A toy robot's shoulder armour has a round flat on its front, 21 mm across, with a 6 mm hole through the 2 mm wall at its centre. Design the ornament that closes this hole and looks like a large bolt head; it may stand up to 5 mm proud of the flat and reach 5 mm behind the wall. It carries no working load, but a child will pick at its edge and it must stay on; each robot has one on either shoulder, which makes 120,000 a year.

An ornament that must resist picking needs a low edge and a good bond. It is moulded in ABS and glued to the flat. The head is 15.6 mm across and leaves a margin of 2.7 mm all round. Its ring-shaped underside gives about 160 mm² for the glue.

A 5.9 mm peg centres it in the hole and runs 3.2 mm deep, past the wall. The peg is hollow, with walls of 1.4 mm, so that no thick lump sinks the visible face above it.

The bolt look comes from a shallow dish inside a 2.6 mm high rim, with a bar across it, 3.3 mm wide at its foot and 3 mm at its top. The bar rises to 3 mm. All of this draws straight out of a mould parted under the head. Since the piece is the same both ways round, one mould serves both shoulders, and the bar can be set at any angle.

CAD program (CadQuery, mm):

```python
"""Shoulder cap."""

import math
import cadquery as cq

GLUE = 0.05
CAP_PEG = 6


def tan(angle):
    return math.tan(math.radians(angle))


peg = CAP_PEG / 2 - GLUE - 0.01
cap = (
    cq.Workplane("XZ")
    .polyline([(0, 2), (6, 2), (6.3, 2.6), (7.2, 2.6), (7.8, 0), (peg, 0), (peg - 0.03, -2.6), (peg - 0.4, -3.2), (1.6, -3.2), (1.5, 0.2), (0, 0.2)])
    .close()
    .revolve(360, (0, 0, 0), (0, 1, 0))
)

narrowing = 2 * 1.5 * tan(8)
bar = (
    cq.Workplane("XY", origin=(0, 0, 1.5))
    .rect(13.2, 3.4)
    .workplane(offset=1.5)
    .rect(13.2 - narrowing, 3.4 - narrowing)
    .loft(ruled=True)
)

result = cap.union(bar)
```
